An instrument panel sits in a plastic carrying case and must stay there when the case is dropped upside down. Design the fixing for each end, 1,200 a year. The datum is the panel's underside at the case's end wall. The wall is 3.5 mm polypropylene and leans inward by 1 degree toward the bottom. Two M4 screws come through it from outside, 30 mm apart and 37 mm below the datum. Two more M4 screws come down through the panel, 30 mm apart and 15 mm in from the wall. Once the panel is in, nobody can reach behind it. Panel and equipment weigh 2 kg; with a 20 g shock, each end takes 200 N.

With no access from behind, the threads must already be in the part. I use an angle of 2 mm galvanised steel, laser cut together with its four 5.4 mm holes for pressed-in M4 nuts, and then bent once. The zinc surface needs no further coating inside a closed case.

The bend leaves 89 degrees between the legs, to follow the wall's lean. At 90 degrees the screws would pull the plastic wall out of shape or tilt the panel's seat.

The bracket is 50 mm wide, which leaves 10 mm beyond each screw's centre. The upper leg is 25 mm long and the lower one 47 mm, again 10 mm past the screws. Under the 200 N shock, the panel screws pull 15 mm from the wall: 200 x 15 / (50 x 2² / 6) = 90 MPa in the upper leg.

The part is symmetrical, so the same bracket turned round serves the opposite wall.

CAD program (CadQuery, mm):

```python
"""Panel bracket. Origin under the panel, on the case's middle line; it lies against the drafted end wall"""

import math
import cadquery as cq

CASE_Y = 223
CASE_WALL = 3.5
DRAFT = 1
PANEL_Z = -27
PANEL_T = 2
WALL_SCREW_X, WALL_SCREW_Z, PANEL_SCREW_Y, BRACKET_W, BRACKET_T = (-2, 28), -66, 204, 50, 2
CLINCH = {3: (4.2, 6.3, 1.5), 4: (5.4, 7.9, 2)}  # self-clinching nuts: hole, body, height


def sin(degrees):
    return math.sin(math.radians(degrees))


def cos(degrees):
    return math.cos(math.radians(degrees))


def tan(degrees):
    return math.tan(math.radians(degrees))


WALL_Y = CASE_Y + WALL_SCREW_Z * tan(DRAFT)  # outside of the end wall at its screws

HOLE_X = [x - sum(WALL_SCREW_X) / 2 for x in WALL_SCREW_X]

drop = PANEL_Z - PANEL_T - WALL_SCREW_Z
corner, leg = WALL_Y - CASE_WALL + drop * tan(DRAFT), drop + 10
inner = corner - BRACKET_T * cos(DRAFT) / (1 - sin(DRAFT))  # inside corner of the bend
foot = corner - leg * tan(DRAFT)

bracket = (
    cq.Workplane("YZ")
    .polyline([
        (foot, -leg),
        (corner, 0),
        (PANEL_SCREW_Y - 10, 0),
        (PANEL_SCREW_Y - 10, -BRACKET_T),
        (inner, -BRACKET_T),
        (foot - BRACKET_T * cos(DRAFT), -leg + BRACKET_T * sin(DRAFT)),
    ])
    .close()
    .extrude(BRACKET_W / 2, both=True)
    .edges(cq.selectors.NearestToPointSelector((0, inner, -BRACKET_T)))
    .fillet(BRACKET_T)
    .edges(cq.selectors.NearestToPointSelector((0, corner, 0)))
    .fillet(2 * BRACKET_T)
)

panel_holes = (
    cq.Workplane("XY")
    .pushPoints([(x, PANEL_SCREW_Y) for x in HOLE_X])
    .circle(CLINCH[4][0] / 2)
    .extrude(2 * BRACKET_T, both=True)
)

# square to the end wall
wall_plane = cq.Plane(
    origin=(0, WALL_Y, WALL_SCREW_Z + PANEL_T - PANEL_Z),
    xDir=(1, 0, 0),
    normal=(0, cos(DRAFT), -sin(DRAFT)),
)
wall_holes = (
    cq.Workplane(wall_plane)
    .workplane(offset=-CASE_WALL)
    .pushPoints([(x, 0) for x in HOLE_X])
    .circle(CLINCH[4][0] / 2)
    .extrude(2 * BRACKET_T, both=True)
)

result = bracket.cut(panel_holes).cut(wall_holes)
```
